A gear motor raises and lowers a robot's wheel through a spur train, and this is the first gear, on the motor's 7.98 mm shaft with a flat that leaves 6.98 mm. It meshes at 23 mm centres with an idler of module 1, 26 teeth and 9 mm face width, and an 8 × 16 × 5 bearing on the same shaft stands against it, its inner face 0.5 mm beyond the idler's outer one. The crank at the end of the train sees 5.5 N m at peak, 1.3 times the torque here, at about 20 rpm in grease; 60 are needed a year.

Centres of 23 mm and a 26-tooth idler fix this gear at 20 teeth of module 1, enough to avoid undercut.

The peak torque is 5.5 / 1.3 = 4.2 N m, so the teeth carry 4,230 / 10 = 423 N. Over the 9 mm face that is about 423 / (9 × 0.32) = 147 MPa at the root, comfortable for 42CrMo4 without hardening. The blank is turned, the bore broached and the teeth hobbed, each thinned by 0.06 mm for backlash; then the gear is blackened.

The bore follows the shaft's flat with 0.04 mm of play, which retaining compound fills, so nothing is pressed on the motor. About 4.7 mm of steel stays between bore and tooth roots.

The teeth reach 22 mm across, wider than the bearing, and would rub on its standing outer ring. A land of 10.5 mm, 0.5 mm high, therefore touches only the inner ring.

The part in FreeCAD (millimetres):

```python
"""Lift pinion."""

import math
import FreeCAD as App
import Part
from FreeCAD import Vector

PINION_TEETH = 20
GEAR_W = 9
MOTOR_SHAFT = (8, 7)
FINE = 0.5
SLIP = 0.02  # the bore is this much over the shaft's nominal 8 and 7 mm; the shaft itself is as much under them


def pad(face, a, b):
    """Extrudes a face in XY from a to b along Z."""
    return face.translated(Vector(0, 0, a)).extrude(Vector(0, 0, b - a))


def d_shape(d, over):
    """The section of a shaft with a flat on +X."""
    r = d / 2
    x = over - r
    y = math.sqrt(r**2 - x**2)
    start, end = Vector(x, y, 0), Vector(x, -y, 0)
    arc = Part.Arc(start, Vector(-r, 0, 0), end).toShape()
    return Part.Face(Part.Wire([arc, Part.makeLine(end, start)]))


def polar(r, angle):
    return Vector(r * math.cos(math.radians(angle)), r * math.sin(math.radians(angle)), 0)


def teeth(module, count, backlash):
    """An involute gear's outline, 20 degrees, with a tooth on +X."""
    pitch = module * count / 2
    base, root, tip = pitch * math.cos(math.radians(20)), pitch - 1.25 * module, pitch + module

    def half(r):  # half of a tooth's angle at the radius r
        slope = math.acos(min(base / r, 1))
        return math.degrees((math.pi * module / 2 - backlash) / (2 * pitch) + math.tan(math.radians(20)) - math.radians(20) - math.tan(slope) + slope)

    low, step, edges = max(base, root), 360 / count, []
    for k in range(count):
        right = [polar(r, k * step - half(r)) for r in (low, pitch, tip)]
        left = [polar(r, k * step + half(r)) for r in (tip, pitch, low)]
        root_right = polar(root, k * step - half(low))
        root_left = polar(root, k * step + half(low))
        if low > root:
            edges.append(Part.makeLine(root_right, right[0]))
        edges.append(Part.Arc(*right).toShape())
        edges.append(Part.makeLine(right[2], left[0]))
        edges.append(Part.Arc(*left).toShape())
        if low > root:
            edges.append(Part.makeLine(left[2], root_left))
        edges.append(Part.makeLine(root_left, polar(root, (k + 1) * step - half(low))))
    return Part.Face(Part.Wire(edges))


def backlash(module):
    """What is taken off each tooth's thickness."""
    return 0.07 if module == FINE else 0.06


def spur(module, count, z0, z1):
    return pad(teeth(module, count, backlash(module)), z0, z1)


PINION_LAND = (10.5, GEAR_W, GEAR_W + 0.5)


def d_bore(shaft):
    return d_shape(shaft[0] + SLIP, shaft[1] + SLIP)


gear = spur(1, PINION_TEETH, 0, GEAR_W)
land = Part.makeCylinder(PINION_LAND[0] / 2, PINION_LAND[2] - PINION_LAND[1], Vector(0, 0, PINION_LAND[1]))
bore = pad(d_bore(MOTOR_SHAFT), 0, PINION_LAND[2])

result = gear.fuse(land).removeSplitter().cut(bore)
Part.show(result)
```
